- Presses on top of a sack, so that it does not shift while a robot swings it.
- Datum: centre of the pad.
- Sack: up to 800 x 400 mm, paper or woven plastic, easily cut.
- Above: two guided air cylinders, their foot plates 110 x 44 mm, centred 150 mm either way along the sack. Each has two M8 threads 80 mm apart, across the sack.
- Room: 400 mm across the sack, between the gripper's forks.
- A fitter must reach twelve M12 screws with 30 mm washers, on a 125 mm circle above the centre, without taking the pad off.
- Load: 240 N in use, 720 N at most, spread over the pad.
- It moves 125 mm at each grip, so it should be light.
- 400 a year.

A light plate without sharp edges toward the sack points to folded aluminium sheet. I take 3 mm 5052-H32, which bends without cracking. Laser and press brake need no tooling at 400 a year.

The pad is 620 x 240 mm. Both long sides are folded up 24 mm, away from the sack, so the sack meets a 6 mm radius there. The short ends are flat and brushed.

The folds also stiffen the pad. It overhangs the cylinder screws by 160 mm at each end. At 720 N a flat sheet would droop about 2.5 mm there; with the folds it is under 0.1 mm, at about 15 MPa.

A 165 mm hole in the middle clears the washers, which span 155 mm, so the M12 screws are driven straight through it. Its edge is brushed too. Four 9 mm holes take the cylinders' screws, whose heads stand 8 mm out toward the sack; that is to be tested on thin paper.

The part in CadQuery (millimetres):

```python
"""Press pad. x lies along the sack."""

import cadquery as cq

CLEAR = {3: 3.4, 4: 4.5, 5: 5.5, 6: 6.6, 8: 9, 10: 11, 12: 13.5, 16: 17.5, 20: 22, 24: 26}
PAD = (240, 620)
PAD_SHEET = 3
PAD_LIP = 24
PAD_Y = 150
PAD_SCREWS = (80, 0)

width, length = PAD

# the space between the two lips, with the inside radius of the bends
channel = (
    cq.Workplane("XY", origin=(0, 0, PAD_SHEET))
    .box(length, width - 2 * PAD_SHEET, PAD_LIP, centered=(True, True, False))
    .edges("|X and <Z")
    .fillet(PAD_SHEET)
)

pad = (
    cq.Workplane("XY")
    .box(length, width, PAD_LIP, centered=(True, True, False))
    .edges("|X and <Z")
    .fillet(2 * PAD_SHEET)
    .cut(channel)
    .faces("<Z")
    .workplane(origin=(0, 0, 0))
    .hole(165)
    .rarray(2 * PAD_Y, PAD_SCREWS[0], 2, 2)
    .hole(CLEAR[8])
)

result = pad
```
